Between the floor plate and the top plate of a robot's stand there is a gap of 302 mm, and this part bridges it, welded to both. The robot puts 1.4 kN m of tilt and 1.0 kN m of twist on it, and its wrist, 1,455 mm out, may dip by no more than 0.2 mm because of this part. From the common centre line, the top plate has a 120 mm hole in the middle, edges as near as 120 mm, and M16 screws coming through at ±130 mm both ways; the stand is painted, and 300 are built a year.

Stiffness decides the size, not strength. A 200 mm square tube with 8 mm wall has a second moment of area of 36.8 million mm⁴. Under 1.4 kN m over 302 mm it tips by 0.00005 rad, which is 0.08 mm at the wrist; the stress is only 4 MPa. A 100 mm tube with the same wall would dip 0.7 mm.

A square tube also resists the twist as a closed section. At 200 mm it surrounds the 120 mm hole, leaves 20 mm of top plate outside it for the weld at the nearest edge, and stays 30 mm inside the M16 screws.

It is standard S235 box section, sawn square to 302 mm. Nothing is drilled, since both ends are welded.

CAD program (FreeCAD, mm):

```python
"""Column."""

import math

import FreeCAD as App
import Part
from FreeCAD import Vector

PEDESTAL_H = 330
FLOOR_T = 12
COLUMN_W, COLUMN_WALL, COLUMN_R = 200, 8, 12
TOP_T = 16
COLUMN_L = PEDESTAL_H - FLOOR_T - TOP_T


def rounded_square(width, radius):
    """Face of a square with rounded corners, centred on the origin."""
    h = width / 2
    c = h - radius
    m = c + radius * math.sqrt(0.5)
    return Part.Face(Part.Wire([
        Part.LineSegment(Vector(-c, -h, 0), Vector(c, -h, 0)).toShape(),
        Part.Arc(Vector(c, -h, 0), Vector(m, -m, 0), Vector(h, -c, 0)).toShape(),
        Part.LineSegment(Vector(h, -c, 0), Vector(h, c, 0)).toShape(),
        Part.Arc(Vector(h, c, 0), Vector(m, m, 0), Vector(c, h, 0)).toShape(),
        Part.LineSegment(Vector(c, h, 0), Vector(-c, h, 0)).toShape(),
        Part.Arc(Vector(-c, h, 0), Vector(-m, m, 0), Vector(-h, c, 0)).toShape(),
        Part.LineSegment(Vector(-h, c, 0), Vector(-h, -c, 0)).toShape(),
        Part.Arc(Vector(-h, -c, 0), Vector(-m, -m, 0), Vector(-c, -h, 0)).toShape(),
    ]))


outer = rounded_square(COLUMN_W, COLUMN_R).extrude(Vector(0, 0, COLUMN_L))
inner = rounded_square(COLUMN_W - 2 * COLUMN_WALL, COLUMN_R - COLUMN_WALL).extrude(Vector(0, 0, COLUMN_L))
column = outer.cut(inner)

result = column
Part.show(result)
```
